The holder grips a customer's pen, 8 to 13 mm thick and up to 30 g, on the moving slide of a plotter. It lies against a flat plate and turns about an M3 screw there, so that the pen can stand upright or lean by at least 15°; from that pivot, an M3 thread for locking lies 10 mm straight above, the head of another screw, 5.7 mm across and 1.7 mm high, stands out of the plate 10 mm straight below, and 60 mm above a motor shaft stands 4.5 mm proud, which a leaning pen may cross. A separate M3 thumbscrew with a 14.5 mm shank presses the pen in with up to 300 N, a knock of 30 N towards the plate may hit the lower end, and 2,000 holders are needed a year.

Pens of different thickness centre themselves in a 90° trough, with the thumbscrew pressing from a hook above. Trough and hook have one section along the whole length, so the holder is sawn from its own extrusion in 6061-T6. The hook is then milled down to a 12 mm band, and the piece is drilled, tapped and anodised black.

The trough's floor is 4 mm above the plate. An 8 mm pen then passes 1.2 mm in front of the motor shaft. The hook stands 22.2 mm up and its upright 8 mm to the side, enough for barrels of 13 mm.

The thumbscrew's 300 N bends the hook's 3.5 mm upright: 300 x 9.75 mm over 12 x 3.5² / 6 is 119 N/mm², under half of yield.

A curved slot of 10 mm radius lets the holder lean 0 to 20° under its lock screw. Both screw heads sit in recesses below the pen. A curved relief 1.9 mm deep in the back clears the fixed screw head at every angle.

The model, in CadQuery:

```python
"""Pen holder.

The origin is on the pivot's axis at the plate; y points up along the pen, and z away from the plate.
"""

from math import cos, radians, sin
import cadquery as cq

CLEAR = {2: 2.4, 2.5: 2.9, 3: 3.4, 4: 4.5, 5: 5.5}
BLOCK_HOLES = (15, 10)
LOCK_R = 10
TILT_MAX = 20
HOLDER_X, HOLDER_Y, TROUGH_H, VEE_FLOOR = (-7, 8), (-37, 14), 9.5, 4
HOOK_T, HOOK_GAP, EAR_T, EAR_R, THUMB_Y, GUSSET_Y = 3.5, 22.2, 3.5, 6, -12, 4  # the hook bears 300 N from the thumbscrew
PIVOT_SEAT, LOCK_SEAT, SEAT_D = 3, 2.8, 6.4  # screw seats under the pen
BACK_RELIEF = 1.9  # in the holder's back, over the head of the fixed screw below the pivot


def holder_section():
    """The extrusion: a V-trough, and a hook that reaches over it."""
    left, right = HOLDER_X
    lip, top = TROUGH_H - VEE_FLOOR, HOOK_GAP + EAR_T
    return [(left, 0), (right + HOOK_T, 0), (right + HOOK_T, top), (-EAR_R, top), (-EAR_R, HOOK_GAP), (right, HOOK_GAP),
            (right, TROUGH_H), (lip, TROUGH_H), (0, VEE_FLOOR), (-lip, TROUGH_H), (left, TROUGH_H)]


def hook_outline():
    """The hook seen from the side (y, z): a band with a gusset at its root."""
    top = HOOK_GAP + EAR_T
    return [(THUMB_Y - EAR_R, 0), (GUSSET_Y, 0), (THUMB_Y + EAR_R, TROUGH_H), (THUMB_Y + EAR_R, top), (THUMB_Y - EAR_R, top)]


def curved_slot(radius, start, width, floor, height):
    """A round-ended slot about the pivot, TILT_MAX long from the start angle."""
    def at(r, angle):
        return r * cos(radians(angle)), r * sin(radians(angle))

    inner, outer = radius - width / 2, radius + width / 2
    middle, end = start + TILT_MAX / 2, start + TILT_MAX
    return (
        cq.Workplane("XY", origin=(0, 0, floor))
        .moveTo(*at(outer, start))
        .threePointArc(at(outer, middle), at(outer, end))
        .tangentArcPoint(at(inner, end), relative=False)
        .threePointArc(at(inner, middle), at(inner, start))
        .tangentArcPoint(at(outer, start), relative=False)
        .close()
        .extrude(height)
    )


length = HOLDER_Y[1] - HOLDER_Y[0]
middle_y = (HOLDER_Y[0] + HOLDER_Y[1]) / 2
holder = (
    cq.Workplane("XZ", origin=(0, HOLDER_Y[1], 0))
    .polyline(holder_section()).close()
    .extrude(length)
    .edges(cq.selectors.NearestToPointSelector((HOLDER_X[1] + HOOK_T, middle_y, HOOK_GAP + EAR_T))).fillet(3)
    .edges(cq.selectors.NearestToPointSelector((HOLDER_X[1], middle_y, HOOK_GAP))).fillet(1)
)

trough = (
    cq.Workplane("XY", origin=(HOLDER_X[0], HOLDER_Y[0], 0))
    .box(HOLDER_X[1] - HOLDER_X[0], length, TROUGH_H, centered=False)
)
hook = cq.Workplane("YZ").polyline(hook_outline()).close().extrude(HOLDER_X[1] + HOOK_T, both=True)
holder = holder.intersect(trough.union(hook))

ear_end = (
    cq.Workplane("XY", origin=(0, THUMB_Y, HOOK_GAP))
    .moveTo(0, -EAR_R)
    .threePointArc((-EAR_R, 0), (0, EAR_R))
    .lineTo(-2 * EAR_R, EAR_R)
    .lineTo(-2 * EAR_R, -EAR_R)
    .close()
    .extrude(EAR_T)
)
thumb_hole = cq.Workplane("XY", origin=(0, THUMB_Y, HOOK_GAP)).circle(3 / 2).extrude(EAR_T)
holder = holder.cut(ear_end).cut(thumb_hole)

holder = (
    holder.copyWorkplane(cq.Workplane("XY", origin=(0, 0, TROUGH_H)))
    .pushPoints([(0, 0)])
    .cboreHole(CLEAR[3], SEAT_D, TROUGH_H - PIVOT_SEAT)
)

for width, floor in ((CLEAR[3], 0), (SEAT_D, LOCK_SEAT)):  # curved slot of the lock screw
    holder = holder.cut(curved_slot(LOCK_R, 90, width, floor, TROUGH_H))
holder = holder.cut(curved_slot(BLOCK_HOLES[1], 270, SEAT_D, 0, BACK_RELIEF))

result = holder
```
